- 60 a year, for a motorised slide that must open a limit switch shortly before each end stop. This piece rides on the slide and pushes the switch levers.
- Datum: middle of its seat on the slide's back face, mm.
- Seat: a slot 4.1 high and 4.2 wide through a rib 4 deep. An M2 screw comes through the slide on the datum's axis and enters 3.
- A guide block runs along one side, 2.5 from the axis.
- Switch levers, 3.2 wide, lie from 11.65 to 14.85 behind the seat. The lower one opens its switch at 17.1 below the datum, the upper at 12.1 above.
- The switches must open after 15.1 of travel down and 10.1 up.
- The base's floor is 16.1 behind the seat. The only load is the light push of a lever.

The switching points set the height: 17.1 - 15.1 = 2 below the axis and 12.1 - 10.1 = 2 above, so the striker is 4 high and one piece serves both switches. In the 4.1 slot that leaves 0.1 of play, and the slot stops it turning on its single screw.

It is 14.5 long. That covers 2.85 of the levers' 3.2 width and stays 1.6 off the base's floor. The width of 4.2 matches the rib and leaves 0.4 to the guide block.

An M2 thread with 4.5 of full depth takes the 3 mm of screw with room to spare. The load is tiny, so 6061-T6 is ample. It is a plain block: milled, tumbled to take off the burrs that would scrape a lever, and anodised.

CAD program (build123d, mm):

```python
"""Striker."""

from collections import namedtuple
from build123d import *

Thread = namedtuple("Thread", "d pitch core clear head key", defaults=(0, 0))
M2 = Thread(2, 0.4, 1.6, 2.4, 3.8, 1.5)
TAP_LEAD, RUN_OUT = 2.5, 2  # pitches beyond the full thread: the tap's lead, then plain hole
STRIKER = (4.2, 4, 14.5)
STRIKER_TAP = 4.5
ON = (Align.CENTER, Align.CENTER, Align.MIN)


def tapped(thread, deep):
    Hole(thread.d / 2, deep + TAP_LEAD * thread.pitch)
    Hole(thread.core / 2, deep + (TAP_LEAD + RUN_OUT) * thread.pitch)


with BuildPart() as striker:
    Box(*STRIKER, align=ON)
    tapped(M2, STRIKER_TAP)

result = striker.part
```
